Twenty times a year we need the shaft on which a helicopter's camera turret hangs and turns, 170° to each side. Heights count up from the top of the turret's 3 mm yoke plate, which has a 13 mm hole on the axis: two bearings of 15 mm bore, with inner rings 17.9 mm across, sit at 11 to 16 mm and at 25 to 30 mm in a fixed housing. Two 4 mm cables must pass down the middle and twist there, and the 1.1 kg below, with its centre about 120 mm under the plate, reaches three times its weight in any direction when landing.

The cables come first: two of 4 mm lie side by side in an 11 mm bore with room to twist, and that leaves a 2 mm wall under the 15 mm bearings. A side load of 32 N, 131 mm below the lower bearing's face, gives 4.2 N m and only 18 MPa there, so aluminium 6061 is enough.

The turret's weight pulls the shaft down out of its bearings. A circlip in a 14.3 mm groove just above the upper bearing holds it, and a 17.6 mm shoulder under the lower one meets the inner ring only. With the circlip off and the cables unplugged, the whole yoke can be pressed out.

At the foot, a flange 32 mm across and 5 mm thick spreads the moment over the yoke plate, with four M3 threads on a 12 mm radius. All diameters are turned, so the bearing seats run true with each other.

The model, in CadQuery:

```python
"""Pan shaft."""

import cadquery as cq

LEAD_IN = 0.3
BEAM_Z = 295
BEAM_H = 36
TURRET_GAP = 8
TURRET_T = 3
TURRET_Z = BEAM_Z - BEAM_H / 2 - TURRET_GAP - TURRET_T
PAN_GEAR_Z = 247
YOKE_TOP = 236
SHAFT_SCREWS = 12

PAN_SHOULDER, PAN_GROOVE = PAN_GEAR_Z - YOKE_TOP, TURRET_Z - YOKE_TOP

# groove for DIN 471
groove = (
    cq.Workplane("XY", origin=(0, 0, PAN_GROOVE))
    .circle(17.6 / 2)
    .circle(14.3 / 2)
    .extrude(1.1)
)

shaft = (
    cq.Workplane("XY")
    .circle(32 / 2)
    .extrude(5)
    .edges("%CIRCLE")
    .chamfer(LEAD_IN)
    .faces(">Z")
    .workplane()
    .circle(17.6 / 2)
    .extrude(PAN_SHOULDER - 5)
    .faces(">Z")
    .edges()
    .chamfer(LEAD_IN)
    .faces(">Z")
    .workplane()
    .circle(15 / 2)
    .extrude(PAN_GROOVE + 4 - PAN_SHOULDER)
    .faces(">Z")
    .edges()
    .chamfer(LEAD_IN)
    .faces(">Z")
    .workplane()
    .hole(11)
    .edges(cq.selectors.RadiusNthSelector(0))
    .chamfer(LEAD_IN)
    .cut(groove)
    .faces("<Z")
    .workplane()
    .polarArray(SHAFT_SCREWS, 45, 360, 4)
    .hole(3, 5)
)

result = shaft
```
